- Closes a drone's motor mount from below, carries the speed controller inside it and passes on the controller's heat.
- Datum: rotor axis; x runs back along the arm.
- Mount rim: 91 mm round, with two cheeks 31.4 mm apart over their outsides that run back to x = 51, blended at 10 mm radius.
- Threads in the mount: M3 at (-40.5, 0) and (20.25, ±35.1).
- Controller: 38 g, 44 x 32 mm, centred at x = -11, with M3 threads at x = -26 and 4, y = 0. A thermal pad lies under it.
- Propeller wash cools the outside. Rain enters the mount from above and must get out.
- It comes off for service.
- 1,000 a year.

The lid carries only 38 g, so heat and water decide it. Aluminium spreads the controller's heat from the pad to the outside air; a plastic lid would hold it in. 5052 sheet at 0.8 mm is light and stiff enough between three screws.

It stays flat, so a laser cuts the whole piece and no bending follows. The outline repeats the mount's rim and cheeks, with a 22 mm wide tab running on to x = 55.

Five 3.4 mm holes take the screws: three into the mount and two up into the controller. The controller therefore comes down with the lid. Two 3 mm drains sit at y = ±38, near the rim and clear of the controller's 32 mm width, so water can leave on both sides. Tumbling takes off the cut edge, and 5052 resists the weather without a coating.

The part in build123d (millimetres):

```python
"""Mount lid."""

from math import cos, radians, sin
from build123d import *

CLEAR = {2.5: 2.9, 3: 3.4, 4: 4.5}  # clearance drills
SLEEVE_STOP = 51
MOUNT_D = 91
LID_T = 0.8
CHEEK_W, CHEEK_BLEND = 31.4, 10  # over the mount's two cheeks, and the radius that blends them into its round rim
LID_TAB, LID_TAB_W = 55, 22
DRAIN_D, DRAINS = 3, [(0, -38), (0, 38)]
LOBE_PCD = 81
ESC_X = -11
ESC_PITCH = 30


def ring(pcd, count, start=0):
    return [(pcd / 2 * cos(radians(start + 360 * k / count)), pcd / 2 * sin(radians(start + 360 * k / count))) for k in range(count)]


def pierce(holes):
    """Round holes in the sketch at hand, as (points, diameter)."""
    for points, d in holes:
        with Locations(*points):
            Circle(d / 2, mode=Mode.SUBTRACT)


LOBE_SPOTS = ring(LOBE_PCD, 3, 60)
ESC_SPOTS = [(ESC_X + s * ESC_PITCH / 2, 0) for s in (-1, 1)]


def mount_outline():
    with BuildSketch() as outline:
        Circle(MOUNT_D / 2)
        Rectangle(SLEEVE_STOP, CHEEK_W, align=(Align.MIN, Align.CENTER))
        fillet([v for v in outline.vertices() if 0 < v.X < MOUNT_D / 2 and abs(v.Y) > 1], CHEEK_BLEND)
    return outline.sketch


with BuildPart() as lid:
    with BuildSketch():
        add(mount_outline())
        RectangleRounded(LID_TAB, LID_TAB_W, 3, align=(Align.MIN, Align.CENTER))
        pierce([(LOBE_SPOTS + ESC_SPOTS, CLEAR[3]), (DRAINS, DRAIN_D)])
    extrude(amount=LID_T)

result = lid.part
```
